Job: join a toy robot's hand to its arm so that a child can pose it and it stays put.

The arm ends in an ABS socket with a spherical seat of 10.1 mm and a mouth of 9.8 mm, made for the system's 10.2 mm ball. Datum is the ball's centre. The hand's wrist face lies 5.1 mm from it. From there a cross-shaped socket runs 7.0 mm deep into the hand: 4.77 mm across, slots 1.82 mm wide, narrowing to 4.72 mm halfway down. The hand ends 20.7 mm from the datum, and a child may press there with 5 N sideways once the joint is at its stop. The joint tilts about 26 degrees to each side and turns freely about the hand's length. Indoor use, 100,000 a year.

A posed hand has to stay by friction alone, so the ball is ABS, which grips an ABS seat better than a slippery plastic would. At 10.2 mm it is squeezed by 0.1 mm in the seat and snaps through the 9.8 mm mouth.

The hand sits on a cross-shaped stem, 4.75 mm across with 1.8 mm ribs. It ends 12.0 mm from the centre, 0.1 mm short of the socket's inner end, and has a lead-in. Where it leaves the ball, 5 N at the fingertips gives 5 x 16 = 80 N mm. On a section modulus of 6.9 mm³ in the weakest direction that is 12 MPa, easy for ABS.

A solid ball would cool slowly and sink. A 2.4 mm bore across the stem leaves walls of 3.9 mm. The mould opens along this bore and parts through the stem's ribs, so it needs no slides. The bore widens by 0.55 degrees from its middle to release the core pins.

CAD program (build123d, mm):

```python
"""Wrist ball. A ball, cored along z, with a cross end along x for the hand."""

import math
from functools import cache
from build123d import *

CORE_DRAFT = 0.55
AXLE, RIB, RIB_ROOT = 4.75, 1.8, 0.4
AXLE_TIP = 0.6  # lead-in at an axle's end
PLAY = 0.1  # the stem ends so far short of the socket's inner end
DRAFT = 1
WRIST_BALL = 10.2
WRIST_BORE = 2.4
HAND_SOCKET = 7
CUT = Mode.SUBTRACT
UP = Align.CENTER, Align.CENTER, Align.MIN


@cache
def cross(tips=0.0, flanks=0.0):
    """An axle's section, or a hole's that is so much wider over the ribs' tips and across their flanks."""
    with BuildSketch() as section:
        Rectangle(AXLE + 1, RIB + flanks)
        Rectangle(RIB + flanks, AXLE + 1)
        fillet(section.vertices().sort_by_distance((0, 0))[:4], RIB_ROOT - flanks / 2)
        Circle((AXLE + tips) / 2, mode=Mode.INTERSECT)  # rounds the ribs' tips
    return section.sketch


def cross_bar(start, end):
    """A length of cross axle along x, with a lead-in at both ends."""
    r = AXLE / 2
    with BuildPart() as bar:
        extrude(Plane.YZ.offset(start) * cross(), end - start)
        with BuildSketch():
            Polygon((start, 0), (end, 0), (end, r - AXLE_TIP), (end - 2 * AXLE_TIP, r + AXLE_TIP), (start + 2 * AXLE_TIP, r + AXLE_TIP), (start, r - AXLE_TIP), align=None)
        revolve(axis=Axis.X, mode=Mode.INTERSECT)
    return bar.part


def pillars(points, d, start, end, taper=DRAFT, mode=Mode.ADD):
    """Round posts or cored holes, d across at start."""
    small = d / 2 - abs(end - start) * math.tan(math.radians(taper))
    with Locations(*[Location((x, y, start), (0 if end > start else 180, 0, 0)) for x, y in points]):
        if taper:
            Cone(d / 2, small, abs(end - start), align=UP, mode=mode)
        else:
            Cylinder(d / 2, abs(end - start), align=UP, mode=mode)


with BuildPart() as part:
    Sphere(WRIST_BALL / 2)
    add(cross_bar(WRIST_BALL / 4, WRIST_BALL / 2 + HAND_SOCKET - PLAY))
    for end in (WRIST_BALL, -WRIST_BALL):
        pillars([(0, 0)], WRIST_BORE, 0, end, -CORE_DRAFT, CUT)

result = part.part
```
